The two halves of a handheld tool's body meet along the spindle's plane. We need a cover over their front end that also hides two screw heads on the back, at x 25.5, 11.5 mm either side of centre. x runs aft from the nose's shoulder.

Its outside continues the body: half width/half depth 14.5/14.5 at x 0.5, 18/17.5 at 9.5, 21.5/20.5 at 20 and 23.5/22 at 31. The housings below are stepped in by 1.6 mm. The step ends at x 21 on the flanks and at x 31 on front and back, where it is 33 mm wide.

Each half has one barb, on opposite flanks: x 4.5 to 6.7, 7.1 to 10.1 mm from the seam, 0.65 mm high. On the front, a bezel plugs through into the housing. Its shield spans x 2.5 to 18.5 and is up to 17.6 mm wide. At the mouth it runs out into an arch about 27 mm wide, which starts 7 mm from the seam and reaches back to x 3.4 at the centre and x 1.4 at its ends. Inside the mouth sits the nose's ring, x 0 to 2 and up to 25.6 mm across.

It is wiped with ethanol. 5,000 a year.

One closed sleeve ties both housing halves together at the nose, which two separate covers would not do. It is moulded in ABS, 1.55 mm thick, and so lies 0.05 mm clear of the stepped housings and flush with the body outside.

The body widens toward the rear. The sleeve can therefore slide on from the front, and the mould's core can leave from the wide end. Tongues on front and back reach about x 31, and the back one covers the screw heads. The edges stay 0.1 mm short of the step.

Two windows, 2.6 by 4 mm, drop over the barbs. They lie across the draw and need side cores. The front opening follows the bezel with 0.1 mm clearance. It too lies across the draw and needs a side core, which leaves toward the front. Once the bezel is plugged through, it stops the cover from sliding forward.

The model, in CadQuery:

```python
"""Nose cover."""

import math
import cadquery as cq

BODY = [(-4, 12.5, 12.5), (0.5, 14.5, 14.5), (9.5, 18, 17.5), (20, 21.5, 20.5), (31, 23.5, 22), (44, 24.5, 23),
        (62, 25.5, 23.5), (86, 26.5, 24), (98, 26.5, 24), (117, 24.5, 23), (125, 23, 22), (136, 21.5, 20),
        (141, 20, 18.5), (144.3, 16, 15), (146.5, 10, 9.5)]  # x, half width, half depth
COVER = 1.6
DRAFT = 0.6
GAP = 0.05
TALL = 30
COVER_FRONT, COVER_SIDE, TONGUE_X, TONGUE_Y = 0.5, 21, 31, 16.5
BARB_X = 5.6
BARB_L = 2.2
BARB_Z = 10.1
LOCK_X = 10
BEZEL = [(18.5, 0), (18.2, 4.4), (16.9, 7.6), (13.2, 8.8), (9.8, 8.2), (6.8, 6.5), (2.5, 2.8)]
RING_ARCH, RING_Z = [(3.4, 0), (2.9, 7), (1.4, 13.5)], 7  # the shield runs out into the ring in the cover's mouth
LEG_Y = 8.2


def stations(inset):
    """Evenly spaced rows of the body, set in from its outside."""
    line = cq.Edge.makeSpline([cq.Vector(*row) for row in BODY])
    for k in range(33):
        x, w, h = line.positionAt(k / 32).toTuple()
        along, out, _ = line.tangentAt(k / 32).toTuple()
        slope = math.atan2(out, along)
        yield x + inset * math.sin(slope), w - inset * math.cos(slope), h - inset * math.cos(slope)


def skin(inset):
    """Half of the flowing body, set in from its outside."""
    sections = []
    for x, w, h in stations(inset):
        full = 0.25 + 0.25 * (1 - math.cos(math.pi * min(max(x, 0) / 40, 1)))  # round at the nose, fuller behind
        poles = [(w, 0), (w - 0.02 * h, 0.8 * h), (full * w, 1.2 * h)]
        poles += [(-y, z) for y, z in poles[::-1]]
        arc = cq.Edge.makeBezier([cq.Vector(x - 0.015 * z, y, z) for y, z in poles])
        sections.append(cq.Wire.assembleEdges([arc, cq.Edge.makeLine(arc.endPoint(), arc.startPoint())]))
    return cq.Workplane(obj=cq.Solid.makeLoft(sections))


def plan(half):
    """An outline that is symmetric about the spindle."""
    return [(x, -y) for x, y in half] + half[::-1]


def bow(half, back=None, z=0):
    """A smooth symmetric outline through points, closed by a straight edge, or by a step to x = back."""
    curve = cq.Workplane("XY", origin=(0, 0, z)).spline(half[:0:-1] + [(x, -y) for x, y in half])
    if back is not None:
        y = half[-1][1]
        curve = curve.lineTo(back, -y).lineTo(back, y)
    return curve.close()


def nose_zone(grow=0):
    """Where the nose cover lies over the housing."""
    side, tongue, end = COVER_SIDE + grow, TONGUE_Y + grow, TONGUE_X + grow
    flare = TALL * math.tan(math.radians(DRAFT))
    slope = 0.5 / (end - side)
    rise = flare * (math.hypot(1, slope) - slope)  # keeps the draft square to the tongue's sloping sides
    bottom = [(-20, TALL), (side, TALL), (side, tongue + 0.5), (end, tongue)]
    top = [(-20 - flare, TALL + flare), (side + flare, TALL + flare),
           (side + flare, tongue + 0.5 + rise), (end + flare, tongue + rise)]
    return (
        cq.Workplane("XY")
        .polyline(plan(bottom)).close()
        .workplane(offset=TALL)
        .polyline(plan(top)).close()
        .loft(ruled=True)
    )


def bezel_outline(grow):
    wider = 1 + grow / LEG_Y
    shield = bow([(LOCK_X + (x - LOCK_X) * wider, y * wider) for x, y in BEZEL]).extrude(TALL)
    z = RING_Z - grow
    ring = bow([(x + grow, y and y + grow) for x, y in RING_ARCH], -4, z).extrude(TALL - z)
    return shield.union(ring)


def barb_window():
    x0, x1 = BARB_X - BARB_L / 2 - 0.3, BARB_X + BARB_L / 2 + 0.1
    return cq.Workplane("XY", origin=(x0, 0, BARB_Z - 3.2)).box(x1 - x0, 2 * TALL, 4, centered=False)


front = cq.Workplane("YZ", origin=(COVER_FRONT, 0, 0)).rect(4 * TALL, 4 * TALL).extrude(-TALL)
half = skin(0).cut(skin(COVER - GAP)).intersect(nose_zone(-0.1)).cut(front).cut(barb_window())
cover = half.union(half.rotate((0, 0, 0), (1, 0, 0), 180)).cut(bezel_outline(0.1))

result = cover
```
